Between a servo motor and its built-in drive, this shield carries the rear bearing, brake and encoder, and seals the seam against water jets. From that seam, the motor housing has a 61 mm bore in front. The drive housing behind has a 63.2 mm recess 2.7 mm deep, then a 58 mm bore with three lugs at 7 mm, on a 47 mm circle: a 3 mm dowel at 60°, M3 screws at 120° and 300°. The 26 × 8 mm bearing starts 6 mm ahead of the seam and must slide, pushed forward by a wave spring 1.4 mm high. The brake bolts on 8 mm ahead, with a 25.96 mm spigot and three M3 threads on a 46 mm circle at 90°, 210° and 330°. The encoder takes M3 screws on a 45 mm circle at 0° and 180°, 7 mm behind. Leads pass at 270°. Loads are 58 N radial and 4.9 N m of brake torque; 3,000 a year.

I die-cast it in A380: a hub and an outer ring joined by a 4.2 mm web and six ribs. Five pockets and an open window for the leads lie between the ribs, all drawn from the rear with 2° of draft. The ribs are 6 mm wide, enough for the M3 threads and the dowel.

The bearing seat is turned to 26.01 mm, so the outer ring slides. It runs right through, and the brake's spigot centres in the same bore. A circlip groove behind the bearing backs the wave spring.

Each spigot has 0.04 mm of play and a groove for a 1.5 mm O-ring, squeezed 22%, so there is one seal on each side of the seam. The 63 mm rim is 2.4 mm thick and floats with 0.1 mm in front and 0.2 mm behind; the housings therefore clamp on each other and not on the shield. Spot faces 0.2 mm deep in the web seat the brake screws' heads.

The model, in FreeCAD:

```python
"""Rear shield.

z = 0 is its front face, 8 mm ahead of the seam, and z rises to the rear; angles run anticlockwise as seen from the rear.
SEAM_AT, SHIELD_AT, REAR_BEARING_AT and BORE_CLIP_AT are distances behind the motor's mounting face.
"""

import math
import FreeCAD as App
import Part
from FreeCAD import Vector


def polar(radius, *angles):
    return [(radius * math.cos(math.radians(a)), radius * math.sin(math.radians(a))) for a in angles]


def lean(depth, draft):
    """How far a face with this draft moves over this depth."""
    return depth * math.tan(math.radians(draft))


SEAM_AT = 112
LEAD_IN = 0.5
SPIGOT_PLAY = 0.04
RIM_PLAY = 0.1  # in front of the shield's rim, and twice that behind it: the housings bear on each other
CORD_GROOVE_DEPTH = 1.15
CORD_GROOVE_W = 2.1
TAP_DRILL = {2.5: 2.05, 3: 2.5, 4: 3.3}
PITCH = {2.5: 0.45, 3: 0.5, 4: 0.7}
CLEAR_M3 = 3.4
SPIGOT_D = 58
REAR_BORE = 61
SHIELD_AT = 104
BRAKE_ANGLES = (90, 210, 330)
BRAKE_CIRCLE = 46
BRAKE_SCREWS = polar(BRAKE_CIRCLE / 2, *BRAKE_ANGLES)
SHIELD_L, SHIELD_WEB, SHIELD_RIM_D, SHIELD_RIM_T = 15, 4.2, 63, 2.4
BRAKE_SEAT, BRAKE_SEAT_D = 4, 6  # spot faces in the web, for the heads of the brake screws
SHIELD_RIM_AT = SEAM_AT + RIM_PLAY - SHIELD_AT
SHIELD_CORDS_AT = (3, 11.4)
SHIELD_HUB_D, SHIELD_RING_D, SHIELD_RIB, SHIELD_DRAFT = 32, 52.8, 6, 2
SHIELD_POCKET_ANGLES, SHIELD_WINDOW_ANGLE = (30, 90, 150, 210, 330), 270
REAR_BEARING, REAR_BEARING_AT = (10, 15.1, 26, 8), 106  # 6000: bore, inner ring, outside, width
WAVE_HIGH = 1.4
BORE_CLIP_GROOVE, BORE_CLIP_T = 27.2, 1.2  # DIN 472 26 x 1.2
BORE_CLIP_AT = REAR_BEARING_AT + REAR_BEARING[3] + WAVE_HIGH
CLIP_PLAY = 0.1
LUG_CIRCLE, LUG_ANGLES, SHIELD_THREAD = 47, (60, 120, 300), 7.8  # three lugs of the drive housing take the shield's dowel and two screws
DOWEL_PLACE, *SHIELD_SCREWS = polar(LUG_CIRCLE / 2, *LUG_ANGLES)
DOWEL_D = 3
DOWEL_SUNK = 5
TETHER_SCREWS = polar(22.5, 0, 180)
TETHER_THREAD = 6.5


def turned(points):
    """Half section through (radius, z) points, revolved about z."""
    outline = [Vector(r, 0, z) for r, z in points]
    half = Part.Face(Part.makePolygon(outline + outline[:1]))
    return half.revolve(Vector(0, 0, 0), Vector(0, 0, 1), 360)


def cord_groove(diameter, z):
    """Points of an O-ring groove in a spigot, for z rising."""
    top, root = diameter / 2, diameter / 2 - CORD_GROOVE_DEPTH
    return [(top, z), (root, z), (root, z + CORD_GROOVE_W), (top, z + CORD_GROOVE_W)]


def drilled_depth(d, thread):
    """The tap drill goes three pitches past the thread."""
    return thread + 3 * PITCH[d]


def tapped_hole(d, thread):
    """A blind tapped hole that goes down from the origin."""
    core, depth = TAP_DRILL[d] / 2, drilled_depth(d, thread)
    return turned([(0, 0), (d / 2, 0), (d / 2, -thread), (core, -thread), (core, -depth), (0, -depth - lean(core, 20))])


def shield_sector(z):
    """The section of a pocket between two ribs, centred on +x."""
    step = lean(SHIELD_L - z, SHIELD_DRAFT)
    corner = 2.5 - step
    outer, inner = SHIELD_RING_D / 2 - step, SHIELD_HUB_D / 2 + step

    def point(radius, angle, centre=Vector(0, 0, z)):
        a = math.radians(angle)
        return centre + Vector(radius * math.cos(a), radius * math.sin(a), 0)

    # the corner arcs touch the ring or the hub, and the side of the rib at 30 degrees
    offset = SHIELD_RIB / 2 + step + corner
    far = 30 - math.degrees(math.asin(offset / (outer - corner)))
    near = 30 - math.degrees(math.asin(offset / (inner + corner)))
    far_centre, near_centre = point(outer - corner, far), point(inner + corner, near)
    p = [point(outer, far), point(corner, (far + 120) / 2, far_centre), point(corner, 120, far_centre),
         point(corner, 120, near_centre), point(corner, (near + 300) / 2, near_centre), point(inner, near)]
    q = [Vector(v.x, -v.y, v.z) for v in p]
    curves = [Part.Arc(q[0], point(outer, 0), p[0]),
              Part.Arc(p[0], p[1], p[2]),
              Part.LineSegment(p[2], p[3]),
              Part.Arc(p[3], p[4], p[5]),
              Part.Arc(p[5], point(inner, 0), q[5]),
              Part.Arc(q[5], q[4], q[3]),
              Part.LineSegment(q[3], q[2]),
              Part.Arc(q[2], q[1], q[0])]
    return Part.Wire([c.toShape() for c in curves])


def shield_pockets():
    """Five pockets down to the web, and the window for the leads."""
    pocket = Part.makeLoft([shield_sector(SHIELD_L), shield_sector(SHIELD_WEB)], True, True)
    pocket = pocket.makeFillet(0.8, [e for e in pocket.Edges if abs(e.CenterOfMass.z - SHIELD_WEB) < 0.1])
    window = Part.makeLoft([shield_sector(SHIELD_L), shield_sector(0)], True, True)
    pockets = [pocket.rotated(Vector(0, 0, 0), Vector(0, 0, 1), angle) for angle in SHIELD_POCKET_ANGLES]
    return pockets + [window.rotated(Vector(0, 0, 0), Vector(0, 0, 1), SHIELD_WINDOW_ANGLE)]


SHIELD_FRONT = [((REAR_BORE - SPIGOT_PLAY) / 2 - LEAD_IN, 0), ((REAR_BORE - SPIGOT_PLAY) / 2, LEAD_IN), *cord_groove(REAR_BORE - SPIGOT_PLAY, SHIELD_CORDS_AT[0]),
                ((REAR_BORE - SPIGOT_PLAY) / 2, SHIELD_RIM_AT), (SHIELD_RIM_D / 2, SHIELD_RIM_AT)]
SHIELD_BACK = [(SHIELD_RIM_D / 2, SHIELD_RIM_AT + SHIELD_RIM_T), ((SPIGOT_D - SPIGOT_PLAY) / 2, SHIELD_RIM_AT + SHIELD_RIM_T),
               *cord_groove(SPIGOT_D - SPIGOT_PLAY, SHIELD_CORDS_AT[1]), ((SPIGOT_D - SPIGOT_PLAY) / 2, SHIELD_L - LEAD_IN), ((SPIGOT_D - SPIGOT_PLAY) / 2 - LEAD_IN, SHIELD_L)]
SHIELD_SEAT_D = REAR_BEARING[2] + 0.01  # H6: the outer ring slides
SHIELD_CLIP = (BORE_CLIP_AT - SHIELD_AT - CLIP_PLAY, BORE_CLIP_AT - SHIELD_AT + BORE_CLIP_T)

seat, groove = SHIELD_SEAT_D / 2, BORE_CLIP_GROOVE / 2
shield = turned([(seat, 0), *SHIELD_FRONT, *SHIELD_BACK, (seat + LEAD_IN, SHIELD_L), (seat, SHIELD_L - LEAD_IN),
                 (seat, SHIELD_CLIP[1]), (groove, SHIELD_CLIP[1]), (groove, SHIELD_CLIP[0]), (seat, SHIELD_CLIP[0])])
for pocket in shield_pockets():
    shield = shield.cut(pocket)
for x, y in BRAKE_SCREWS:
    shield = shield.cut(Part.makeCylinder(BRAKE_SEAT_D / 2, SHIELD_L - BRAKE_SEAT, Vector(x, y, BRAKE_SEAT)))
    shield = shield.cut(Part.makeCylinder(CLEAR_M3 / 2, SHIELD_L + 2, Vector(x, y, -1)))
for places, depth in ((TETHER_SCREWS, TETHER_THREAD), (SHIELD_SCREWS, SHIELD_THREAD)):
    for x, y in places:
        shield = shield.cut(tapped_hole(3, depth).translated(Vector(x, y, SHIELD_L)))
shield = shield.cut(Part.makeCylinder((DOWEL_D - 0.02) / 2, DOWEL_SUNK, Vector(*DOWEL_PLACE, SHIELD_L - DOWEL_SUNK)))
shield = shield.cut(Part.makeCylinder(DOWEL_D / 2 - 0.1, SHIELD_L + 2, Vector(*DOWEL_PLACE, -1)))  # lets the air out

result = shield
Part.show(result)
```
